Glue sticks 7.2 mm thick are melted in this part of a printer, at 180 °C and 7.4 bar, or 15.5 bar if the nozzle blocks, at 20 mm³ a second. It stands in a plastic housing whose pocket, measured from the stick's axis, runs 7 mm to each side, 7 mm forward and 23 mm back, and is 56.5 mm high, with the edges that run from front to back rounded to 3.2 mm; the housing should draw as little heat as possible. An M6 nozzle comes up through the floor and reaches 8 mm in. The part also takes a cartridge heater of 8 x 22 mm, a thermal fuse of 4.4 x 11 mm, an M3 earth screw, and on top a silicone inlet sleeve 21 mm long with an 8.8 mm bore, crimped on by a ferrule. Only one is made each year.

Heat has to cross from the cartridge to the glue, so both sit in one block of aluminium with 1.9 mm of metal between their bores. The block is 11 x 25 mm in plan and 35 mm high, which with the sleeve makes 56 mm, just under the pocket's roof.

The chamber is 7.4 mm wide and 31 mm deep. It holds 43 × 31 = 1,330 mm³, so the glue has about 65 seconds to melt at full feed. Below it the M6 thread is 10 mm long.

Only a foot of 7.6 x 10 mm, 1 mm high, touches the housing. Air surrounds the rest.

The sleeve stretches over a 9.6 mm bead above a 9.0 mm neck, and the crimp behind the bead holds it against the pressure; its grip at 15.5 bar is to be tested. The fuse lies across the lower end, reached from the back, and the earth screw has its own tapped hole on top.

For one piece, 6061-T6 is milled and drilled from the inlet end, then turned over for the foot and thread, and last laid on its front for the fuse's hole.

The model, in CadQuery:

```python
"""Melt body. It touches the casing only with its foot. The sleeve is crimped in behind the spigot's bead."""

import math
import cadquery as cq

THREAD_D = 6
MELT_R, MELT_BACK, MELT_CORNER, MELT_H, FOOT_W, FOOT_H, CHAMBER_D, CHAMBER_DEPTH = 5.5, 19.5, 2, 35, 7.6, 1, 7.4, 31
SPIGOT_D, SPIGOT_H, NECK_D, NECK_H = 9.6, 6, 9, 3
HEATER_L = 22
HEATER_OFFSET = 9.6
HEATER_HOLE = 8.05
FUSE_L = 11
FUSE_Z = 5.5
FUSE_HOLE = 4.5
EARTH_Y = 16.6
EARTH_DEPTH = 9
M3 = 3


def melt_block():
    """Round the bore at the origin and the heater behind it."""
    return (
        cq.Workplane("XY", origin=(0, (MELT_BACK - MELT_R) / 2, FOOT_H))
        .rect(2 * MELT_R, MELT_BACK + MELT_R)
        .extrude(MELT_H - FOOT_H)
        .edges("|Z")
        .fillet(MELT_CORNER)
    )


def melt_foot():
    return cq.Workplane("XY").rect(FOOT_W, 2 * MELT_R - 1).extrude(FOOT_H).edges("|Z").fillet(MELT_CORNER)


def drilling(d, y, floor):
    """Drilled from above, with the drill's point below the floor."""
    tip = d / 2 / math.tan(math.radians(70))
    return (
        cq.Workplane("XZ", origin=(0, y, floor))
        .polyline([(0, -tip), (d / 2, 0), (d / 2, top), (0, top)])
        .close()
        .revolve(360, (0, 0), (0, 1))
    )


top = MELT_H + SPIGOT_H
neck = cq.Workplane("XY", origin=(0, 0, MELT_H)).circle(NECK_D / 2).extrude(NECK_H)
bead = cq.Workplane("XY", origin=(0, 0, MELT_H + NECK_H)).circle(SPIGOT_D / 2).extrude(SPIGOT_H - NECK_H)
body = melt_block().union(melt_foot()).union(neck).union(bead)

body = body.cut(cq.Workplane("XY").circle(THREAD_D / 2).extrude(top - CHAMBER_DEPTH))
for d, y, floor in (
    (CHAMBER_D, 0, top - CHAMBER_DEPTH),
    (HEATER_HOLE, HEATER_OFFSET, MELT_H - HEATER_L),
    (M3, EARTH_Y, MELT_H - EARTH_DEPTH),
):
    body = body.cut(drilling(d, y, floor))
body = body.cut(cq.Workplane("XZ", origin=(0, MELT_BACK, FUSE_Z)).circle(FUSE_HOLE / 2).extrude(FUSE_L))

result = body
```
